A spectrometer case sticks out sideways from a microscope, and a scissor jack underneath takes its weight. The jack does not reach, so two loose blocks fill the gap.

- The jack's top plate, 160 × 124, stands 95 above the console; the case's flat underside is at 155.
- The blocks stand side by side along the plate, 62 between centres.
- The case and what hangs on it weigh about 20 kg. Fine height is set on the jack.
- They must not tip when the jack is wound, nor mark the painted case.
- Clean laboratory, with occasional drips of condensed water from a cold detector above.
- 120 a year, two for each microscope.

The gap is 155 − 95 = 60, so the block is 60 high. I make it Ø60 as well: as wide as it is tall it stands safely, and at 62 between centres the pair still has 2 of air.

Strength is no question, since even the whole 200 N on one 60 mm disc is about 0.07 MPa. What counts is a flat, stable face that stays clean. Bare 304 needs no coating that could chip under the case or rust where water drips. It also weighs 1.3 kg, so the block stays put while the jack is wound.

Round bar makes it a short lathe job: face, chamfer and part off. Both ends have 1 mm chamfers, so that no edge cuts into the paint. There are no screws, because the jack's height has to remain free.

The model, in OpenSCAD:

```openscad
// Packing block.

$fn = 96;

top_z = 770;
sample_z = 985;
light_z = 5;
case_low = -65;
jack_h = 95;
packing_h = sample_z + light_z + case_low - top_z - jack_h;
packing_d = 60;
edge = 1;

module packing_block() {
    rotate_extrude()
        polygon([
            [0, 0],
            [packing_d / 2 - edge, 0],
            [packing_d / 2, edge],
            [packing_d / 2, packing_h - edge],
            [packing_d / 2 - edge, packing_h],
            [0, packing_h]
        ]);
}

packing_block();
```
